Please design the middle piece of a toy spider's leg, which joins the thigh to the claw for good. 800,000 a year, so cycle time counts.

Datum: the thigh's peg, at the seat that it stands on; x outward along the leg, z up. Both neighbours hold a peg of 2.4 mm that points down 5.5 mm from its seat. The claw's is at x = 37.5, z = -1.

The thigh has a slot round its peg, 5.53 mm wide at z = 0 and 5.78 at z = -12. From x = 3.3 it opens to 8.06 mm at z = 3, a little wider below. Its roof there rises from z = 9.6 to 11.3 at x = 5.5, then runs level to the thigh's end. The claw's end face is at x = 31.9. Its opening is 5.28 mm wide at z = -1 and widens downward by 3 degrees a side.

A child may push the claw's tip, at x = 73.5, z = -40.5, with 10 N up, down or sideways. The leg is seen from above and the sides, never from below.

Since the underside is never seen, the link is a channel open downward with 1.5 mm walls. It cools fast and leaves a two-part mould without slides. ABS suits it because it cements well to neighbours of the same plastic.

A tongue at each end carries the joint. Each fills its slot to within 0.04 mm a side, a gap that cement bridges, and has a 2.5 mm hole for the peg, which sets the position while the cement dries. The claw's tongue leans 3 degrees a side, as its opening does. Pockets 2.8 mm wide thin both tongues.

The claw's tongue is the weakest place. 10 N up or down on the tip bends it with about 400 N mm, and at its pocket that makes some 20 MPa, about half of what ABS yields at. A sideways push is worse. It bends the tongue to some 16 MPa and, as the tip hangs 37 mm below, also twists it with about 370 N mm. The two walls beside the pocket, 4.1 mm apart and 8.7 mm² each, take the twist as a couple of 90 N, with a peak shear of 1.5 x 90 / 8.7 = 15.5 MPa. Together that makes some 31 MPa, about three quarters of yield: the tongue holds, with a quarter in hand. The body is about 8 mm wide and arches to about z = 11, with a shallow dimple on top.

CAD program (CadQuery, mm):

```python
"""Link. The brief's datum, the thigh's peg at its seat, lies at x = 46.5, z = 49 here."""

import math
import cadquery as cq

WALL = 1.8
DRAFT = 0.6
SHUT_OFF = 3  # lean of an opening's edge, along which the mould's halves shut on each other
LINK = [(50, 52, 58.4, 3.95, 1.5), (56, 53, 60, 3.95, 1.5), (63, 53, 59.3, 3.95, 1.5), (70, 52, 57.5, 3.95, 1.5), (78.2, 49, 54.4, 3.95, 1.5)]
LINK_UNDER = [(41, 40.5), (50, 39), (56, 39.9), (63, 41.3), (70, 42), (78, 42), (90, 40)]
LINK_DIMPLE = (60, 3.2)
LEG_PEG, PEG_PLAY, LEG_PEG_L = 2.4, 0.1, 5.5  # pegs that locate the cemented joints
KNEE_PEG, CLAW_PEG, TONGUE_HALF, CLAW_TONGUE_HALF, TONGUE_H = (46.5, 49), (84, 48), 2.85, 2.6, 12


def tan(angle):
    return math.tan(math.radians(angle))


def post(at, root, tip, d, draft=DRAFT):
    """A round post or core pin, d across at its tip and wider toward its root."""
    length = abs(tip - root)
    start, way = cq.Vector(*at, root), cq.Vector(0, 0, tip - root)
    if not draft:
        return cq.Solid.makeCylinder(d / 2, length, start, way)
    return cq.Solid.makeCone(d / 2 + length * tan(draft), d / 2, length, start, way)


def mouth(at, face, inward, d, deep=0.4):
    """The lead-in of an upright hole of diameter d."""
    return post(at, face - inward * 0.1, face + inward * (deep + 0.1), d - 0.2, 45)


def pad(x0, x1, half, root, tip, draft=DRAFT):
    """A rectangle, half to each side of the limb's plane, drawn from root to tip, narrowing by its draft."""
    less = abs(tip - root) * tan(draft)
    return (
        cq.Workplane("XY", origin=((x0 + x1) / 2, 0, root))
        .rect(x1 - x0, 2 * half)
        .workplane(offset=tip - root)
        .rect(x1 - x0 - 2 * less, 2 * half - 2 * less)
        .loft(ruled=True)
    )


def limb(rows, less=0.0, drop=14):
    """A leg's section, lofted along x; less gives the channel inside it. Sides and ends lean for a pull along z."""
    wires = []
    for k, (x, crease, top, half, edge) in enumerate(rows):
        near = rows[max(k - 1, 0)], rows[min(k + 1, len(rows) - 1)]
        top -= less * math.hypot(1, (near[1][2] - near[0][2]) / (near[1][0] - near[0][0]))
        half, crease = half - less, min(crease, top - edge - 1)
        shoulder = half - (top - crease) * tan(1 if less else 3) * min(1, half / 4)
        lean = tan(1) * {0: 1, len(rows) - 1: -1}.get(k, 0)
        right = [(half + drop * tan(0.8), crease - drop), (half, crease), (shoulder, top - edge), (shoulder * 0.97, top), (shoulder * 0.45, top)]
        a, b = [[cq.Vector(x + lean * (z - crease + 7), side * y, z) for y, z in right] for side in (1, -1)]
        line, bend = cq.Edge.makeLine, cq.Edge.makeBezier
        wires.append(cq.Wire.assembleEdges([
            line(b[0], a[0]),
            line(a[0], a[1]),
            line(a[1], a[2]),
            bend([a[2], a[3], a[4]]),
            line(a[4], b[4]),
            bend([b[4], b[3], b[2]]),
            line(b[2], b[1]),
            line(b[1], b[0]),
        ]))
    return cq.Solid.makeLoft(wires)


def under(points):
    """All that lies under a curve in a limb's plane."""
    return (
        cq.Workplane("XZ")
        .spline(points)
        .lineTo(points[-1][0], -40)
        .lineTo(points[0][0], -40)
        .close()
        .extrude(30, both=True)
    )


def link_channel(less=WALL - 0.3):
    return limb([(LINK[0][0] + less + 0.4, *LINK[0][1:]), *LINK[1:-1], (LINK[-1][0] - less - 0.4, *LINK[-1][1:])], less, 18)


def claw_tongue(x0, x1):
    """The link's tongue in the claw; its sides lean as a shut-off must"""
    return pad(x0, x1, CLAW_TONGUE_HALF, CLAW_PEG[1], CLAW_PEG[1] - TONGUE_H, -SHUT_OFF)


# tongues
link = (
    cq.Workplane(obj=limb(LINK, drop=16))
    .union(pad(KNEE_PEG[0] - 3, KNEE_PEG[0] + 4.5, TONGUE_HALF, KNEE_PEG[1] - TONGUE_H, KNEE_PEG[1]))
    .union(claw_tongue(CLAW_PEG[0] - 7, CLAW_PEG[0] + 2.8))
)

for (x, z), way in ((KNEE_PEG, 1), (CLAW_PEG, -1)):
    x0, x1 = sorted((x + way * 2.8, x + way * 10))
    link = (
        link.cut(post((x, 0), z + 1, z - LEG_PEG_L - 0.3, LEG_PEG + PEG_PLAY, 0))
        .cut(mouth((x, 0), z, -1, LEG_PEG + PEG_PLAY, 0.3))
        .cut(post((x, 0), z - 14, z - LEG_PEG_L - 1.5, LEG_PEG))
        .cut(pad(x0, x1, 1.4, 36, z - 1.5))
    )

link = link.cut(link_channel()).cut(under(LINK_UNDER))
link = link.cut(post((LINK_DIMPLE[0], 0), 60.4, 59.2, LINK_DIMPLE[1] - 1.4, 50))

result = link
```
